A spring drum on a robot's shoulder swings on two trunnions, and this piece holds the bearing for one of them in the drum's wall. The drum is a 300 × 8 mm tube of S355 with a 76 mm hole on each side. From the drum's axis, the bearing's middle lies at 151 mm, a spring sweeps out to 133 mm, and the turret's post begins at 165 mm. The spherical plain bearing has an outer ring of 55 mm, 20 mm wide. Each side carries half of 45 kN, along the drum, and the two bearings must be in line. The yearly need is 300.

The pad is welded into the tube, so it is S355 like the tube, turned from bar to 75.8 mm to drop into the 76 mm hole.

Welding would pull a finished bore out of line. The blank therefore has a 50 mm bore and 2 mm of stock on its face. Both pads are faced and bored together on the welded drum. That leaves a 55 mm seat 20 mm deep, and a 3 mm lip of the old bore that stops the ring.

Finished, the pad runs from 138 to 161 mm off the drum's axis: 5 mm clear of the spring and 4 mm clear of the post. It stands at least 11 mm out of the tube, which gives room for a fillet weld. The bearing's middle is only 5 mm outside the middle of the tube's wall, so 22.5 kN bends the wall little. Pressure in the seat is 22,500 / (55 × 20) = 20 MPa.

The model, in FreeCAD:

```python
"""Trunnion pad, as finished on the drum. z = 0 is its outer face, 161 mm off the drum's axis, and z points away from that axis."""

import FreeCAD as App
import Part
from FreeCAD import Vector

RING = 0.02
PAD_HOLE = 76
START = -23
OUTSIDE = PAD_HOLE - 0.2
INSIDE = 50
EDGE = 0.5
LEAD = 0.8
TRUNNION_BEARING = (35, 55, 25, 20, 47)  # ISO 12240-1 GE 35: bore, outside, widths of inner and outer ring, sphere
PAD_SEAT = (TRUNNION_BEARING[1] - RING, TRUNNION_BEARING[3])  # faced and bored after welding

d, depth = PAD_SEAT

pad = Part.makeCylinder(OUTSIDE / 2, -START, Vector(0, 0, START))
pad = pad.cut(Part.makeCylinder(INSIDE / 2, -START + 2, Vector(0, 0, START - 1)))
pad = pad.cut(Part.makeCylinder(d / 2, depth + 1, Vector(0, 0, -depth)))

# chamfers on the bottom edges
bottom = [e for e in pad.Edges if abs(e.CenterOfMass.z - START) < 0.01]
pad = pad.makeChamfer(EDGE, bottom)

# lead-in at the mouth of the seat
mouth = [e for e in pad.Edges if abs(e.CenterOfMass.z) < 0.01 and e.BoundBox.XMax < d / 2 + 1]
pad = pad.makeChamfer(LEAD, mouth)

result = pad
Part.show(result)
```
